Design the first nozzle of a compressed-air ejector that empties a vacuum gripper, 300 a year, using at most 60 l/min at 5 bar and safe at 6 bar. Taking its inlet end as zero, it sits in a 10 mm bore, fed by a 2.5 mm channel on the axis, and must keep the supply air out of the suction side. The next nozzle begins at 6 mm with a 7 mm socket, to which this one is joined in line; 3.5 mm suction ports cross that socket at 10.5 mm, and its 2 mm throat opens at 12.5 mm.

Air use settles the throat: 1.0 mm passes 0.785 mm² x 6 bar absolute x 11.8 l/min per mm² x 0.9 = 50 l/min. Behind it the bore widens at 12 degrees to 1.4 mm. That doubles the area, so the jet leaves at about a tenth of its 6 bar, well below the room's pressure.

I turn it from brass bar. Throat, spigot and land are cut in one chucking, which keeps the jet on the axis. The widening cone is too small for a boring bar and is milled in fine steps.

The 9.9 mm land carries a 1.5 mm O-ring, squeezed to 1.2 mm in the bore. A 6.96 mm spigot, 2.5 mm long, is bonded into the next socket and ends just short of the suction ports. From there the nose tapers from 5 to 2.4 mm, so the drawn air can flow round it. Its tip stops 1.5 mm before the next throat.

The part in CadQuery (millimetres):

```python
"""Drive nozzle, drawn from its inlet end at z = 0. FAR, the _FROM values and the ends of the bores count from the gripper's middle, where the inlet end lies at -3."""

from math import radians, tan
import cadquery as cq

FAR = 38
SQUEEZED = 1.2
RING_GROOVE = 2
LEAD_IN = 0.3
DRILL_POINT = tan(radians(31))  # length of a 118 degree point for each mm of radius
OUTLET_D = 2.5
EJECTOR_FROM = -3
END_PLAY = 0.3  # the supply air holds the ejector against its retainer
EJECTOR_BORES = [(10, EJECTOR_FROM - END_PLAY), (11, 4), (12, 20)]  # diameter, and where it ends
LAND_PLAY, SPIGOT_PLAY, SPIGOT_L = 0.1, 0.04, 2.5
NOZZLE_LAND, NOZZLE_L, NOZZLE_NOSE = 6, 11, (5, 2.4)  # the nose's diameter at root and tip
NOZZLE_THROAT, NOZZLE_EXIT, NOZZLE_FLARE, NOZZLE_INLET_DEPTH = 1, 1.4, 12, 8  # a Laval nozzle: it widens at 12 degrees in all
MIXER_FROM = EJECTOR_FROM + NOZZLE_LAND
MIXER_LAND = (9.5, 15.5)
MIXER_SOCKET = (7, 6.5)
DIFFUSER_FROM = MIXER_FROM + MIXER_LAND[1]
DIFFUSER_LAND = (10.5, FAR - DIFFUSER_FROM)


def round_piece(*points):
    """A round piece from its (radius, z) outline."""
    return cq.Workplane("XZ").polyline(points).close().revolve(360, (0, 0, 0), (0, 1, 0))


def drill(d, depth):
    """The shape of a blind hole with a drill's point, upwards from z = 0."""
    return round_piece((0, 0), (d / 2, 0), (d / 2, depth), (0, depth + d / 2 * DRILL_POINT))


def ring_groove(outer_d, root_d, z):
    """A groove as wide as an O-ring's, with its middle at z."""
    return round_piece((root_d / 2, z - RING_GROOVE / 2), (outer_d, z - RING_GROOVE / 2), (outer_d, z + RING_GROOVE / 2), (root_d / 2, z + RING_GROOVE / 2))


def land(d, start, end):
    """The outline of a diameter with a lead-in at both ends."""
    return [(d / 2 - LEAD_IN, start), (d / 2, start + LEAD_IN), (d / 2, end - LEAD_IN), (d / 2 - LEAD_IN, end)]


LAND_D = [d - LAND_PLAY for d, _ in EJECTOR_BORES]
GROOVE_D = [d - 2 * SQUEEZED for d, _ in EJECTOR_BORES]
RING_AT = [NOZZLE_LAND / 2, sum(MIXER_LAND) / 2, sum(DIFFUSER_LAND) / 2]


def spigot_and_nose(z, socket_d, nose, tip_z):
    """The outline from a land's shoulder at z, over the spigot that is bonded into the next nozzle, to the tip."""
    r = (socket_d - SPIGOT_PLAY) / 2
    return [(r, z), (r, z + SPIGOT_L - LEAD_IN), (r - LEAD_IN, z + SPIGOT_L), (nose[0] / 2, z + SPIGOT_L), (nose[1] / 2, tip_z)]


NOZZLE_OUTLINE = land(LAND_D[0], 0, NOZZLE_LAND) + spigot_and_nose(NOZZLE_LAND, MIXER_SOCKET[0], NOZZLE_NOSE, NOZZLE_L)

flare = (NOZZLE_EXIT - NOZZLE_THROAT) / 2 / tan(radians(NOZZLE_FLARE / 2))
nozzle = (
    round_piece(*NOZZLE_OUTLINE, (NOZZLE_EXIT / 2, NOZZLE_L), (NOZZLE_THROAT / 2, NOZZLE_L - flare), (NOZZLE_THROAT / 2, 0))
    .cut(ring_groove(LAND_D[0], GROOVE_D[0], RING_AT[0]))
    .cut(drill(OUTLET_D, NOZZLE_INLET_DEPTH))
)

result = nozzle
```
